Design the stick that steers a toy robot from its remote. It tilts up to 5 degrees each way on a circuit board, in a plain 2.5 mm hole. Heights count from the board: four rubber domes, 12.5 mm out on the four sides, have their tops at 4.4 mm and switch after 0.7 mm. The shell above has its underside at 7.4 mm and its outside at 9.4 mm, under a further 1.5 mm plate, both with a cross-shaped opening whose arms are 28.8 mm long overall and 9.8 mm wide. A ball knob with a 4.26 mm bore goes on top, its centre at 25.4 mm and the bore's end at 28.4 mm. The stick must not pull out or spin, and a child may shove the knob sideways with 20 N. Production is 60,000 a year.

The stick rocks on a 4 mm ball that sits in the board's hole, so it needs no pivot pin. A round flange, 31 mm across, lies flat on the four domes at 4.4 mm. It is wider than the opening, so the stick can't be pulled out. Its rim top is at 5.8 mm, which leaves 1.6 mm to the shell; a 5 degree tilt lifts the rim by 15.5 × 0.087 = 1.35 mm.

Above the flange a cross, 27 × 8 mm, fills the opening with about 1 mm all round. It lets the stick tilt and stops it spinning. The cross is hollow from below, with 1.8 mm side walls, and ribs tie the ball's post to it.

The stem is 4.2 mm at the top, a glue fit in the knob, and flares into a cone at its root. Just above the cone it is 4.4 mm thick: 20 N × 6.5 mm / 8.4 = 15.5 MPa, well within ABS. All of it draws along the stem, so a two-plate mould parted at the flange makes it.

The part in build123d (millimetres):

```python
"""Joystick. A cross that rocks on its ball, in a hole of the board, and presses one of the four rubber domes with the flat of its flange, which also keeps it under the shell.

Heights here count from the remote's back: the board's top is at z = 24.6, and the stick's axis is at x = 0, y = -29."""

import math
from build123d import *

WALL = 2.0
DRAFT = 1.0  # outer walls
FINE_DRAFT = 0.6  # ribs, bosses and bores
BOARD = 1.6
REMOTE_TOP = 34
REMOTE_BOARD_Z = 23
STICK_Y = -29
CROSS_L = 27
CROSS_W = 8
KNOB_Z = 50
STICK_FOOT = REMOTE_TOP - WALL - 3
STICK_BALL = 4
STICK_Z = REMOTE_BOARD_Z + BOARD + 1.6
X, Y, Z = Vector(1, 0, 0), Vector(0, 1, 0), Vector(0, 0, 1)


def tan(degrees):
    return math.tan(math.radians(degrees))


def post(at, way, length, d, draft=FINE_DRAFT):
    """A round post or hole from a point along a way; it widens by its draft."""
    plane = Plane(Vector(at), z_dir=way)
    return Solid.make_cone(d / 2, d / 2 + length * tan(draft), length, plane) if draft else Solid.make_cylinder(d / 2, length, plane)


def block(at, way, length, wide, high, draft=FINE_DRAFT):
    """A rib or pocket from the middle of its small end along an axis; it widens by its draft. Its sizes follow in the order x, y, z."""
    across, up = (v for v in (X, Y, Z) if abs(v.dot(way)) < 0.5)
    grow = length * tan(draft)
    plane = Plane(Vector(at), x_dir=across, z_dir=across.cross(way))
    plane = Plane(plane.from_local_coords((-wide / 2, 0, -high / 2)), x_dir=across, z_dir=plane.z_dir)
    return Solid.make_wedge(wide, length, high, -grow, -grow, wide + grow, high + grow, plane)


def turned(points):
    """A solid of revolution about z from its half section, (radius, height[, rounding]) point by point."""
    section = Face(Wire.make_polygon([(r, 0, z) for r, z, *_ in points]))
    for r, z, rounding in (p for p in points if len(p) > 2):
        section = section.fillet_2d(rounding, section.vertices().sort_by_distance((r, 0, z))[:1])
    return Solid.revolve(section, 360, Axis.Z)


def cross(z, more=0.0, length=CROSS_L):
    with BuildSketch(Plane((0, STICK_Y, z))) as outline:
        for a in (0, 90):
            SlotOverall(length + 2 * more, CROSS_W + 2 * more, rotation=a)
        fillet(outline.vertices().sort_by_distance((0, 0, 0))[:4], 2 - more)
    return outline.sketch.face()


foot = STICK_FOOT
outline, hollow = cross(foot + 1), [cross(z, more, CROSS_L - 3.2).outer_wire() for z, more in ((foot, -1.8), (REMOTE_TOP + 2, -1.92))]
with BuildPart() as stick:
    add(turned([(0, 0), (CROSS_L / 2 + 2, 0), (CROSS_L / 2 + 2, 1.4), (7.5, 2.4), (0, 2.4)]).moved(Pos(0, STICK_Y, foot)))
    add(Solid.extrude_taper(outline, Z * (REMOTE_TOP + 4 - foot - 1), 2 * DRAFT))
    fillet(stick.edges().group_by(Axis.Z)[-1], 1.5)
    add(Solid.make_loft(hollow, ruled=True), mode=Mode.SUBTRACT)
    add([post((0, STICK_Y, STICK_Z), Z, REMOTE_TOP + 3 - STICK_Z, STICK_BALL), post((0, STICK_Y, KNOB_Z + 3), -Z, KNOB_Z - REMOTE_TOP, 4.2)])
    add(post((0, STICK_Y, KNOB_Z - 6.5), -Z, KNOB_Z - REMOTE_TOP - 10, 4.3, 9))  # the stem's root
    add([block((0, 0, foot), Z, REMOTE_TOP + 2.5 - foot, 10.5, 1.2).rotate(Axis.Z, a).moved(Pos(0, STICK_Y)) for a in (45, 135)])  # ribs on the ball's post
    with Locations((0, STICK_Y, STICK_Z)):
        Sphere(STICK_BALL / 2, arc_size2=0, align=None)

result = stick.part
```
